The cover of a servo actuator closes the gear room, holds four upper bearings and carries the mounting lugs. Positions are (x, y) from the output axis, z from the lugs' top face.

- Envelope: 60 x 21 mm, at most 7 mm above the lug face.
- Lug holes 3.1 mm at x -13.5 and 40.5, y ±4; cross holes 3.1 at the same x, z -3.5; locating holes 2 mm at x -10 and 37.
- Bearings (outside x width, lower face): 14 x 3.5, (0, 0), -2; 6.5 x 6, (11, 0), -1; 8 x 2.5, (19.03, 2.46), -1; 5 x 2.5, (22.67, -3.93), 1. Up to 400 N.
- Shaft seal 11 x 3.3 mm above the first; serration 6 mm passes through.
- A 12.03 mm wheel turns under the third bearing, up to z -1.3.
- Below: joint face -11.7, oval spigot of radius 9.32, 1.7 high; 0.9 mm cord gasket; M2 screws at x -8.3 and 35.3, y ±8.3.
- 2 mm dowels at (17.3, -6.3), (32, 3.7), up to z 3.6 and -3.4.
- 1,200 a year.

Lugs, bearing seats and dowel holes must hold their places to each other, so the cover is one piece of 6061-T6, milled from billet and anodised. The inside is cut first, with seats and dowel holes in one set-up.

Four corner pads, 0.7 mm proud, meet the section below metal to metal. They squeeze the 0.9 mm cord by 22 %, whatever the screws' torque.

The roof rises 6 mm. The tallest bearing seat ends at z 5, which leaves 1 mm over it, or 0.8 mm under the label's recess. The seal's seat also ends at z 5, so a 1 mm rim with a 6.3 mm hole holds the seal in and lets the serration through.

A pocket of radius 6.25 gives the upper wheel 0.235 mm all round. The gear room is left solid around the short dowel. The lugs are 7 mm thick, so the cross holes run through their middle.

The part in CadQuery (millimetres):

```python
"""Upper case."""

from math import acos, atan2, cos, degrees, dist, radians, sin, sqrt, tan
import cadquery as cq


def polar(radius, angle, centre=(0, 0)):
    return centre[0] + radius * cos(radians(angle)), centre[1] + radius * sin(radians(angle))


def bearing_of(a, b):
    """Direction from a to b, in degrees."""
    return degrees(atan2(b[1] - a[1], b[0] - a[0]))


def meeting(a, from_a, b, from_b, side):
    """The point at given distances from a and b, left (1) or right (-1) of the line between them."""
    base = dist(a, b)
    return polar(from_a, bearing_of(a, b) + side * degrees(acos((from_a**2 + base**2 - from_b**2) / (2 * from_a * base))), a)


LENGTH, WIDTH, CORNER_R = 48, 21, 2.3
HALF = WIDTH / 2
MOTOR_X = LENGTH - WIDTH
MID_X = MOTOR_X / 2
ROOF_Z = 6
UPPER_Z = -11
GAP = 0.7  # gasket gap, set by the four corner pads of each cover
MIDDLE_TOP_Z = UPPER_Z - GAP
PAD_LENGTH, PAD_INSET, PAD_R = 6.3, 0.3, 10.4  # the pads stay bare, and bond the three sections
REBATE_R = 9.35
REBATE_H = 1.2
REBATE_EDGE = 0.15
SCREW_Y, SCREW_HOLE, POCKET_R, POCKET_DEPTH = 8.3, 2.15, 2.4, 1.5
CORNERS = [(x, y) for x in (-SCREW_Y, MOTOR_X + SCREW_Y) for y in (-SCREW_Y, SCREW_Y)]
LUG_SPAN, LUG_W, LUG_T, LUG_EDGE, LUG_FILLET, EDGE_BREAK = 60, 15, 7, 0.3, 1.3, 0.2
MOUNT_D, MOUNT_PITCH, MOUNT_ACROSS, HEAD_ROOM_D = 3.1, 54, 8, 6.8
MOUNT_XS = (MID_X - MOUNT_PITCH / 2, MID_X + MOUNT_PITCH / 2)
MOUNTS = [(x, y) for x in MOUNT_XS for y in (-MOUNT_ACROSS / 2, MOUNT_ACROSS / 2)]
CROSS_Z = -LUG_T / 2
LOCATOR_D, LOCATOR_DEPTH, LOCATOR_PITCH = 2, 2.5, 47  # 2 +0.05/0, so they are reamed
LOCATORS = [(MID_X - LOCATOR_PITCH / 2, 0), (MID_X + LOCATOR_PITCH / 2, 0)]
ROOF_END, ROOF_CORNER, NOSE_R, ROOF_BEVEL = 27.5, 3, 8, 1.5
GROOVE_W, GROOVE_DEPTH, GROOVE_CUTTER = 2, 1, 20
GROOVE_RUNOUT = sqrt(GROOVE_DEPTH * (GROOVE_CUTTER - GROOVE_DEPTH))
GROOVE_OFFSET = HALF - GROOVE_DEPTH + GROOVE_CUTTER / 2
ROW_1, ROW_2, ROW_3 = 0.2, -3.5, -7.2
UPPER_GROOVES = {
    -1: [(11.5, 22.5, ROW_1), (-4.5, 8.5, ROW_2), (11.5, 31.5, ROW_2), (-7.5, 8.5, ROW_3), (11.5, 34.5, ROW_3)],
    1: [(0.5, 15.5, ROW_1), (-4.5, 15.5, ROW_2), (18.5, 31.5, ROW_2), (-7.5, 15.5, ROW_3), (18.5, 34.5, ROW_3)],
}
FILM = 0.2
LABEL_R = 1.2
ROOF_LABEL, ROOF_LABEL_X = (10.6, 16), 18.2
HALL_R, HALL_LENGTH, HALL_CORNER, HALL_Z = 8.7, 42.6, 7.5, -2
LOFT_R, LOFT_Z = 6.25, -1
PIER_R, PIER_FILLET, PIER_Z = 3, 3, UPPER_Z + REBATE_H  # the upper case stays solid round the short dowel


class Dowel:
    def __init__(self, at, length, foot_z, mouth_z):
        self.at = at
        self.length = length
        self.foot_z = foot_z
        self.mouth_z = mouth_z  # where its hole in the upper case opens

    @property
    def hole_end_z(self):
        return self.foot_z + self.length + DOWEL_ROOM


DOWELS = LONG_DOWEL, SHORT_DOWEL = Dowel((17.3, -6.3), 20, -16.4, HALL_Z), Dowel((32, 3.7), 10, -13.4, PIER_Z)
DOWEL_ROOM = 0.4
DOWEL_SINK_ANGLE = 118
DOWEL_HOLE = 2.02


class Gear:
    def __init__(self, module, teeth):
        self.module = module
        self.teeth = teeth


def stage(module, pinion, wheel):
    return Gear(module, pinion), Gear(module, wheel)


def centres(pinion, wheel):
    return pinion.module * (pinion.teeth + wheel.teeth) / 2


MOTOR_PINION, WHEEL_1 = stage(0.3, 10, 29)
PINION_1, WHEEL_2 = stage(0.3, 10, 39)  # module 0.3 is the finest hob
PINION_2, WHEEL_3 = stage(0.3, 10, 46)
PINION_3, OUTPUT_GEAR = stage(0.4, 14, 41)
OUTPUT_AT, MOTOR_AT = (0, 0), (MOTOR_X, 0)
SECOND_ANGLE = 17
THIRD_AT = (centres(PINION_3, OUTPUT_GEAR), 0)
SECOND_AT = polar(centres(PINION_2, WHEEL_3), SECOND_ANGLE, THIRD_AT)
FIRST_AT = meeting(SECOND_AT, centres(PINION_1, WHEEL_2), MOTOR_AT, centres(MOTOR_PINION, WHEEL_1), -1)


class Bearing:
    def __init__(self, code, outside, width, relief=0, press=0.008):
        self.code = code
        self.outside = outside
        self.width = width
        self.relief = relief  # the seat's shoulder bears on the outer ring only
        self.press = press  # the middle of M7 in the case

    @property
    def seat(self):
        return self.outside - self.press


FIRST_BEARING = Bearing("MR52ZZ", 5, 2.5, 4)  # static rating 55 N against a worst load of 45; so too below
SECOND_BEARING = Bearing("MR82X", 8, 2.5, 6.8)  # 180 N against 175
THIRD_BEARING = Bearing("BK0306", 6.5, 6, press=0.02)  # a needle cup, R7 in aluminium: 840 N against 460 at the lower cup of the pair, outside this cover, which no ball bearing of this size bears
UPPER_BEARING = Bearing("687", 14, 3.5)  # 510 N against 400
LEAD_IN = 0.3
RELIEF_DEPTH = 0.3
SEAL_D = 11
SEAL_TOP_Z = 5
SHAFT_HOLE = 6.3

# Each pinion shaft's place, its upper bearing, where that seat opens, and the bearing's face that looks toward the gears
FIRST = (FIRST_AT, FIRST_BEARING, HALL_Z, 1)
SECOND = (SECOND_AT, SECOND_BEARING, LOFT_Z, LOFT_Z)
THIRD = (THIRD_AT, THIRD_BEARING, HALL_Z, LOFT_Z)
CLUSTERS = (FIRST, SECOND, THIRD)


def level(z, x=0):
    return cq.Workplane("XY", origin=(x, 0, z))


def outline(z0, z1, inset=0):
    return (
        level(z0, MID_X)
        .rect(LENGTH - 2 * inset, WIDTH - 2 * inset)
        .extrude(z1 - z0)
        .edges("|Z")
        .fillet(CORNER_R - inset)
    )


def oval(radius, z0, z1):
    """Round about the output and the motor axes, straight between them."""
    return level(z0, MID_X).slot2D(MOTOR_X + 2 * radius, 2 * radius).extrude(z1 - z0)


def corner_pads():
    return (
        outline(MIDDLE_TOP_Z, UPPER_Z, PAD_INSET)
        .cut(oval(PAD_R, MIDDLE_TOP_Z, UPPER_Z))
        .cut(level(MIDDLE_TOP_Z, MID_X).rect(LENGTH - 2 * PAD_LENGTH, WIDTH).extrude(GAP))
        .cut(level(MIDDLE_TOP_Z, MID_X).rect(LENGTH, WIDTH - 2 * PAD_LENGTH).extrude(GAP))
    )


def lugs():
    """The case with both lugs, blended into its round corners."""
    corner = (LENGTH / 2 - CORNER_R, HALF - CORNER_R)
    blend_y = LUG_W / 2 + LUG_FILLET
    blend = (corner[0] + sqrt((CORNER_R + LUG_FILLET) ** 2 - (blend_y - corner[1]) ** 2), blend_y)
    tangent = polar(CORNER_R, bearing_of(corner, blend), corner)
    return (
        level(-LUG_T, MID_X)
        .moveTo(LUG_SPAN / 2, 0)
        .lineTo(LUG_SPAN / 2, LUG_W / 2 - LUG_EDGE)
        .lineTo(LUG_SPAN / 2 - LUG_EDGE, LUG_W / 2)
        .lineTo(blend[0], LUG_W / 2)
        .tangentArcPoint(tangent, relative=False)
        .tangentArcPoint((corner[0], HALF), relative=False)
        .lineTo(0, HALF)
        .lineTo(0, 0)
        .close()
        .extrude(LUG_T)
        .mirror("XZ", (MID_X, 0, 0), union=True)
        .mirror("YZ", (MID_X, 0, 0), union=True)
        .faces(">Z")
        .edges()
        .chamfer(EDGE_BREAK)
    )


def roof():
    shoulder = HALF - NOSE_R * sqrt(2)
    return (
        level(0)
        .moveTo(*polar(NOSE_R, 135))
        .threePointArc((-NOSE_R, 0), polar(NOSE_R, 225))
        .lineTo(shoulder, -HALF)
        .lineTo(ROOF_END - ROOF_CORNER, -HALF)
        .lineTo(ROOF_END, ROOF_CORNER - HALF)
        .lineTo(ROOF_END, HALF - ROOF_CORNER)
        .lineTo(ROOF_END - ROOF_CORNER, HALF)
        .lineTo(shoulder, HALF)
        .close()
        .extrude(ROOF_Z)
        .faces(">Z")
        .edges()
        .chamfer(ROOF_BEVEL)
    )


def screw_pocket(x, y, clear_from):
    """Pocket for a pan head, open to the side, and to the end outside clear_from."""
    run = 2 * POCKET_R
    out_x, out_y = (1 if x > MID_X else -1), (1 if y > 0 else -1)
    to_side = level(-POCKET_DEPTH).center(x, y + out_y * run / 2).slot2D(2 * run, run, 90).extrude(POCKET_DEPTH)
    to_end = level(-POCKET_DEPTH).center(x + out_x * run / 2, out_y * (clear_from + run)).rect(run, 2 * run).extrude(POCKET_DEPTH)
    return to_side.union(to_end)


def hall():
    """The gear room of the upper case, less the pier that takes the short dowel."""
    left, right = MID_X - HALL_LENGTH / 2, MID_X + HALL_LENGTH / 2
    straight = HALL_R - HALL_CORNER
    pier = SHORT_DOWEL.at
    pier_x = pier[0] - PIER_R
    corner = (right - HALL_CORNER, -straight)
    blend = meeting(corner, HALL_CORNER - PIER_FILLET, pier, PIER_R + PIER_FILLET, -1)
    return (
        level(UPPER_Z)
        .moveTo(pier_x - PIER_FILLET, HALL_R)
        .lineTo(left + HALL_CORNER, HALL_R)
        .tangentArcPoint((left, straight), relative=False)
        .lineTo(left, -straight)
        .tangentArcPoint((left + HALL_CORNER, -HALL_R), relative=False)
        .lineTo(corner[0], -HALL_R)
        .tangentArcPoint(polar(HALL_CORNER, bearing_of(corner, blend), corner), relative=False)
        .tangentArcPoint(polar(PIER_R, bearing_of(pier, blend), pier), relative=False)
        .tangentArcPoint((pier_x, pier[1]), relative=False)
        .lineTo(pier_x, HALL_R - PIER_FILLET)
        .tangentArcPoint((pier_x - PIER_FILLET, HALL_R), relative=False)
        .close()
        .extrude(HALL_Z - UPPER_Z)
    )


def bore(points, d, z0, z1):
    """A plain hole between two heights, at each point."""
    return level(z0).pushPoints(points).circle(d / 2).extrude(z1 - z0)


def lead_in(point, d, way=(0, 0, 1), size=LEAD_IN, angle=90):
    """The chamfer at the mouth of a hole that runs from the point the given way."""
    return cq.Solid.makeCone(d / 2 + size, d / 2, size / tan(radians(angle / 2)), cq.Vector(*point), cq.Vector(*way))


def seat(point, bearing, mouth, z):
    """A seat for a bearing whose near face lies at z, with its lead-in, its shoulder and a relief for the inner ring."""
    floor = z + bearing.width
    room = bore([point], bearing.seat, mouth, floor).union(cq.Workplane(obj=lead_in((*point, mouth), bearing.seat)))
    if bearing.relief:
        room = room.union(bore([point], bearing.relief, floor, floor + RELIEF_DEPTH))
    return room


def rebate(z):
    """The recess of a cover for the middle case's spigot, with its lead-in."""
    return (
        oval(REBATE_R + REBATE_EDGE, z - REBATE_EDGE, z + REBATE_EDGE)
        .faces(">Z")
        .edges()
        .chamfer(REBATE_EDGE)
        .union(oval(REBATE_R, z, z + REBATE_H))
    )


body = lugs().union(outline(UPPER_Z, 0)).union(roof()).union(corner_pads())

for side, rows in UPPER_GROOVES.items():
    for x0, x1, z in rows:
        body = body.cut(
            level(z)
            .center((x0 + x1) / 2, side * GROOVE_OFFSET)
            .slot2D(x1 - x0 - 2 * GROOVE_RUNOUT + GROOVE_CUTTER, GROOVE_CUTTER)
            .extrude(GROOVE_W)
        )

body = body.cut(level(ROOF_Z - FILM, ROOF_LABEL_X).rect(*ROOF_LABEL).extrude(FILM).edges("|Z").fillet(LABEL_R))

# Mounting holes, with room for the heads of the cross screws
body = body.cut(bore(MOUNTS, MOUNT_D, -LUG_T, 0)).cut(bore(LOCATORS, LOCATOR_D, -LOCATOR_DEPTH, 0))
for points, d in ((MOUNTS, MOUNT_D), (LOCATORS, LOCATOR_D)):
    for point in points:
        body = body.cut(lead_in((*point, 0), d, (0, 0, -1), EDGE_BREAK))
crosses = [(x, CROSS_Z) for x in MOUNT_XS]
body = body.cut(cq.Workplane("XZ").pushPoints(crosses).circle(MOUNT_D / 2).extrude(HALF, both=True))
for side in (-1, 1):
    body = body.cut(
        cq.Workplane("XZ", origin=(0, side * LUG_W / 2, 0))
        .pushPoints(crosses)
        .circle(HEAD_ROOM_D / 2)
        .extrude(-side * HALF)
    )
    for x in MOUNT_XS:
        body = body.cut(lead_in((x, side * LUG_W / 2, CROSS_Z), MOUNT_D, (0, -side, 0), EDGE_BREAK))

# Corner screws
for x, y in CORNERS:
    body = body.cut(screw_pocket(x, y, LUG_W / 2))
body = body.cut(bore(CORNERS, SCREW_HOLE, MIDDLE_TOP_Z, 0))

# Gear room, dowel holes, bearing seats and the seal's seat
body = body.cut(rebate(UPPER_Z)).cut(hall()).cut(bore([SECOND_AT], 2 * LOFT_R, HALL_Z, LOFT_Z))
for pin in DOWELS:
    body = body.cut(bore([pin.at], DOWEL_HOLE, pin.mouth_z, pin.hole_end_z))
    body = body.cut(lead_in((*pin.at, pin.mouth_z), DOWEL_HOLE, angle=DOWEL_SINK_ANGLE))
for at, bearing, mouth_z, bearing_z in CLUSTERS:
    body = body.cut(seat(at, bearing, mouth_z, bearing_z))
body = (
    body.cut(seat(OUTPUT_AT, UPPER_BEARING, HALL_Z, HALL_Z))
    .cut(bore([OUTPUT_AT], SEAL_D, HALL_Z, SEAL_TOP_Z))
    .cut(lead_in((*OUTPUT_AT, HALL_Z + UPPER_BEARING.width), SEAL_D))
    .cut(bore([OUTPUT_AT], SHAFT_HOLE, SEAL_TOP_Z, ROOF_Z))
)

result = body
```
